In an underwater thruster this part carries the duct round the propeller and also keeps the outer shaft seal in its bore. It bolts to the flat 56 mm end face of the aluminium housing, which has three M4 threads at 21 mm radius, 120° apart, round a 26 mm seal and an 11.9 mm turning shaft; the propeller's hub begins 14 mm from that face, and the duct, a plastic ring of 178 mm bore with a 15 mm wall, takes three countersunk M4 screws from outside at the same angles. The duct may carry the full 170 N of thrust either way, water must pass freely to the four-bladed propeller, and 150 are needed a year for salt water.

Everything here must fit into 14 mm of length and block little water, so I make hub and arms as one flat plate, laser-cut from 7.94 mm 5052. It leaves 6 mm to the propeller's hub. Aluminium suits the housing that it bolts to, and hard anodising protects it.

Three arms, not four: with four blades, no two blades then pass an arm at the same moment. Each is 9 mm wide. A third of 170 N at 61 mm beyond the hub is 3.5 N m, or 37 MPa in the 9 × 7.94 mm section, well below yield. Fillets of 10 mm ease the arms into the 56 mm hub.

The arms end at 88.8 mm radius, 0.2 mm inside the duct, and are tapped M4 there, 12 mm deep, so the duct's screws pull straight along them. The 16 mm centre hole clears the shaft, but covers the rim of the 26 mm seal.

The model, in FreeCAD:

```python
"""Duct spider."""

import math
import FreeCAD as App
import Part
from FreeCAD import Vector

THICK = 7.94
PITCH = {3: 0.5, 4: 0.7, 5: 0.8, 6: 1, 8: 1.25, 9: 1, 10: 1.5, 12: 1.5, 16: 1.5}
CLEAR = {3: 3.4, 4: 4.5, 5: 5.5, 6: 6.6, 8: 9, 10: 11}
DUCT_BORE = 178
NOSE_D = 56
SPIDER_ARM = 9
SPIDER_THREAD = 12
DUCT_SCREW_R = 21

Z = Vector(0, 0, 1)


def polar(radius, angle):
    return radius * math.cos(math.radians(angle)), radius * math.sin(math.radians(angle))


def radial(radius, z, angles):
    """Places on a cylinder, each with its Z pointing outward."""
    return [
        App.Placement(Vector(*polar(radius, a), z),
                      App.Rotation(Z, a) * App.Rotation(Vector(0, 1, 0), 90))
        for a in angles
    ]


def holes(places, d, depth):
    """Cutters reaching depth below each place, and 1 mm above it."""
    cutter = Part.makeCylinder(d / 2, depth + 1, Vector(0, 0, -depth))
    return [cutter.transformed(p.toMatrix()) for p in places]


def tapped(places, d, depth):
    """Blind metric threads, drilled three pitches deeper."""
    return (holes(places, d, depth)
            + holes(places, round(d - PITCH[d], 1), depth + 3 * PITCH[d]))


DUCT_SCREWS = (30, 150, 270)
SPIDER_R = DUCT_BORE / 2 - 0.2
SPIDER_ENDS = radial(SPIDER_R, THICK / 2, DUCT_SCREWS)

# Its hub also retains the outer shaft seal
# The hub's seam is turned into the first arm
hub = Part.makeCylinder(NOSE_D / 2, THICK).rotated(Vector(), Z, DUCT_SCREWS[0])
arm = Part.makeBox(DUCT_BORE / 2, SPIDER_ARM, THICK, Vector(0, -SPIDER_ARM / 2, 0))
part = hub.multiFuse([arm.rotated(Vector(), Z, a) for a in DUCT_SCREWS]).removeSplitter()

# Upright edges where the arms meet the hub
corners = [
    e for e in part.Edges
    if abs(e.CenterOfMass.z - THICK / 2) < 0.001
    and isinstance(e.Curve, Part.Line)
    and math.hypot(e.CenterOfMass.x, e.CenterOfMass.y) < NOSE_D
]
part = part.makeFillet(10, corners)
part = part.common(Part.makeCylinder(SPIDER_R, THICK))

part = part.cut(Part.makeCylinder(16 / 2, THICK))
for a in DUCT_SCREWS:
    part = part.cut(Part.makeCylinder(CLEAR[4] / 2, THICK, Vector(*polar(DUCT_SCREW_R, a), 0)))
for cutter in tapped(SPIDER_ENDS, 4, SPIDER_THREAD):
    part = part.cut(cutter)

result = part
Part.show(result)
```
